Some 5 kg of control gear has to ride above a vehicle's drive module: a controller (holes 182 × 90 mm), a converter (148 × 70), three motor drivers (130 apart), three contactors (60), two resistors (96), a 330 mm mounting rail (316) and a circuit board on six standoffs (140 × 90). From the module's centre, M4 threads wait at ±287 mm across and ±178 mm along, in flanges that cover 165 to 200 mm along; suspension nuts rise beyond ±315 mm across, and the travel motors' cables come up on the cross centre line, 102 to 182 mm out on each side. There is no fan, and 60 are built a year.

With no fan, the support must also spread the heat of drivers and resistors. I use 3 mm aluminium, 5052-H32, left bare. It is laser cut and stays flat, since the module's flanges already support it.

The plate is 600 mm wide, inside the suspension nuts. It runs from 260 mm in front of the centre to 195 mm behind. At this size it weighs 2.1 kg.

Two slots of 130 × 36 mm, centred 142 mm out, let the motor cables rise straight through and swing with the suspension. The drivers stand just in front of them, so those leads stay short.

Twenty-six 5.4 mm holes take M4 clinch nuts, and six of 4.2 mm take the board's standoffs. Every unit can then be changed from above. All these holes avoid the flanges, because the nuts project underneath. The four fixing holes are 5 mm, to give M4 screws some play.

The part in CadQuery (millimetres):

```python
"""Electrics plate."""

import cadquery as cq

COVER_HOLE = 5
PANEL_T, PANEL_X, PANEL_FRONT, PANEL_REAR = 3, 300, -260, 195
PANEL_SCREWS = [(x, y) for x in (-287, 287) for y in (-178, 178)]
PANEL_WAY_X, PANEL_WAY_L, PANEL_WAY_W = 142, 130, 36  # motor cables
CONTROLLER_AT, CONTROLLER_HOLES = (-170, -190), [(x, y) for x in (-91, 91) for y in (-45, 45)]
BOARD_AT = (20, -190)
BOARD_HOLES = [(x, y) for x in (-70, 0, 70) for y in (-45, 45)]
CONVERTER_AT, CONVERTER_HOLES = (195, -190), [(x, y) for x in (-74, 74) for y in (-35, 35)]
DRIVERS_AT, DRIVER_HOLES = [(155, -72), (-155, -72), (0, -72)], [(-65, 0), (65, 0)]
DIN_AT = (-125, 110)
DIN_HOLES = [(-158, 0), (158, 0)]
CONTACTORS_AT, CONTACTOR_HOLES = [(x, 110) for x in (182, 125, 68)], [(0, -30), (0, 30)]
RESISTORS_AT, RESISTOR_HOLES = [(228, 100), (268, 100)], [(0, -48), (0, 48)]  # precharge, braking


def shifted(spots, by):
    return [(u + by[0], v + by[1]) for u, v in spots]


CLINCH_HOLE = {4: 5.4, 5: 6.4, 6: 8.7}
STANDOFF_HOLE = 4.2
UNIT_SCREWS = {"controller": shifted(CONTROLLER_HOLES, CONTROLLER_AT), "converter": shifted(CONVERTER_HOLES, CONVERTER_AT),
               "drivers": [spot for place in DRIVERS_AT for spot in shifted(DRIVER_HOLES, place)],
               "contactors": [spot for place in CONTACTORS_AT for spot in shifted(CONTACTOR_HOLES, place)],
               "resistors": [spot for place in RESISTORS_AT for spot in shifted(RESISTOR_HOLES, place)]}
UNIT_SPOTS = [spot for spots in UNIT_SCREWS.values() for spot in spots]
DIN_SPOTS, BOARD_SPOTS = shifted(DIN_HOLES, DIN_AT), shifted(BOARD_HOLES, BOARD_AT)

plate = (
    cq.Workplane("XY", origin=(0, PANEL_FRONT, 0))
    .box(2 * PANEL_X, PANEL_REAR - PANEL_FRONT, PANEL_T, centered=(True, False, False))
    .edges("|Z")
    .fillet(10)
    .faces(">Z")
    .workplane(origin=(0, 0, 0))
    .pushPoints([(-PANEL_WAY_X, 0), (PANEL_WAY_X, 0)])
    .slot2D(PANEL_WAY_L, PANEL_WAY_W)
    .cutThruAll()
    .pushPoints(PANEL_SCREWS)
    .hole(COVER_HOLE)
    .pushPoints(UNIT_SPOTS + DIN_SPOTS)
    .hole(CLINCH_HOLE[4])
    .pushPoints(BOARD_SPOTS)
    .hole(STANDOFF_HOLE)
)

result = plate
```
